Under the tail of a model airplane a small servo hangs out of its seat, and grass gets at it on landing. This part shields it. The seat is a flat face, 47 mm wide from x = -32 to 15 and 35 mm long from its front edge.

Below that face the servo's case reaches down 9.5 mm, over x = -12 to 11 and, with its lugs, from 4 to 36 mm behind the front edge. Its arm turns at x = -19, 14.7 mm behind the edge, and its tip reaches 15.5 mm down. From the arm a linkage up to 7 mm thick runs back at x = -22 and leaves over the rear edge, moving with the arm. The part should weigh next to nothing and disturb the air little; 10,000 a year.

A thin shell with no load but grass and air suits vacuum-formed polystyrene sheet. Sheet of 0.6 mm draws down to about 0.4 mm over the plug.

One box deep enough for the arm would be a large lump in the air. So the box over the case is only 10.5 mm deep, 1 mm clear of it, and a separate rounded blister, 16 mm wide and up to 17 mm deep, covers arm and linkage. That leaves 1.5 mm under the arm's tip. The box's sides lean 4 degrees and its edges are rounded, so the shell releases from the plug and the sheet doesn't thin sharply at corners. The first two rows of the blister's outside stand forward of its inside by the full 0.4 mm, and the others by half of that. With half the wall there too, the flat front, which meets the grass first, would be only 0.2 mm thick.

A flat flange fills the seat's outline at the front and both sides and takes the glue. The rear is trimmed open, where the linkage comes out.

The part in CadQuery (millimetres):

```python
"""Servo cover. Glued to the cradle by its flange, and open to the rear for the rod."""

import math
import cadquery as cq

CRADLE_X = (-32, 15)
CRADLE_Y = (319, 354)
COVER_WALL, COVER_X, COVER_Y, COVER_H, BLISTER_X = 0.4, (-20, 12.6), 2.7, 10.5, -20.5
BLISTER = [(2, 3, -5, 2, 1, 2, 2.4), (3.5, 6.8, -13, 2, 1, 2, 3), (8, 7.8, -16.3, 2, 1, 2, 3), (16, 8, -17, 2, 1, 2, 3),
           (26, 8, -16, 2, 1, 2, 3), (47, 8, -12, 2, 1, 2, 3)]
FLANGE = (*CRADLE_X, 0, CRADLE_Y[1] - CRADLE_Y[0])


def even(rows, count):
    """Rows at even steps, on curves that pass through the given ones without overshooting."""
    steps = [math.hypot(b[0] - a[0], max(abs(v - u) for u, v in zip(a[1:4], b[1:4]))) for a, b in zip(rows, rows[1:])]
    rates = [[(v - u) / h for u, v in zip(a, b)] for a, b, h in zip(rows, rows[1:], steps)]
    slopes = [rates[0], *([2 * p * q / (p + q) if p * q > 0 else 0 for p, q in zip(a, b)] for a, b in zip(rates, rates[1:])), rates[-1]]
    out = []
    for i in range(count):
        s, k = i * sum(steps) / (count - 1), 0
        while k < len(steps) - 1 and s > steps[k]:
            s, k = s - steps[k], k + 1
        t, h = s / steps[k], steps[k]
        out.append([(1 + 2 * t) * (1 - t) ** 2 * a + t * (1 - t) ** 2 * h * p + t * t * (3 - 2 * t) * b + t * t * (t - 1) * h * q
                    for a, b, p, q in zip(rows[k], rows[k + 1], slopes[k], slopes[k + 1])])
    return out


def oval(y, half, low, high, mid, n_high, n_low):
    """A section across y."""
    fine = []
    for k in range(401):
        across, up = math.sin(k * math.pi / 400) * (k < 400), math.cos(k * math.pi / 400)
        n, reach = (n_high, high - mid) if up > 0 else (n_low, low - mid)
        fine.append(cq.Vector(half * across ** (2 / n), y, mid + reach * abs(up) ** (2 / n)))
    run = [0]
    for a, b in zip(fine, fine[1:]):
        run.append(run[-1] + (b - a).Length)
    points = [fine[0]]
    for k in range(1, 14):
        s = run[-1] * k / 14
        i = max(j for j, r in enumerate(run) if r <= s)
        points.append(fine[i] + (fine[i + 1] - fine[i]) * ((s - run[i]) / (run[i + 1] - run[i])))
    points.append(fine[-1])
    ways = [cq.Vector(way * run[-1] / 14, 0, 0) for way in (1, -1)]
    side = cq.Edge.makeSpline(points, tangents=ways, parameters=list(range(15)), scale=False)
    other = [cq.Vector(-p.x, p.y, p.z) for p in points[::-1]]
    return cq.Wire.assembleEdges([side, cq.Edge.makeSpline(other, tangents=ways[::-1], parameters=list(range(15)), scale=False)])


def body(rows, count):
    return cq.Solid.makeLoft([oval(*row) for row in even(rows, count)])


def span(a, b, c, d):
    """The corners of a rectangle, a to b by c to d."""
    return [(a, c), (b, c), (b, d), (a, d)]


def cover_form(grow):
    """The servo cover's inside, or with grow its outside: a box for the case and a blister for arm and rod."""
    case = (
        cq.Workplane("XY", origin=(0, 0, 0.5))
        .polyline(span(COVER_X[0], COVER_X[1] + grow, COVER_Y - grow, BLISTER[-1][0] - 2))
        .close()
        .extrude(-COVER_H - grow - 0.5, taper=4)
        .edges("not >Z")
        .fillet(2 + grow)
    )
    # The flat front and the steep part behind it move forward by the whole wall
    rows = [(y - (grow if k < 2 else grow / 2), half + grow, low - grow, *rest) for k, (y, half, low, *rest) in enumerate(BLISTER)]
    return case.union(cq.Workplane(obj=body(rows, 18).translate(cq.Vector(BLISTER_X, 0, 0))))


result = (
    cq.Workplane("XY")
    .polyline(span(*FLANGE))
    .close()
    .extrude(-COVER_WALL)
    .union(cover_form(COVER_WALL))
    .cut(cover_form(0))
    .intersect(cq.Workplane("XY").polyline(span(*FLANGE)).close().extrude(-25))
)
```
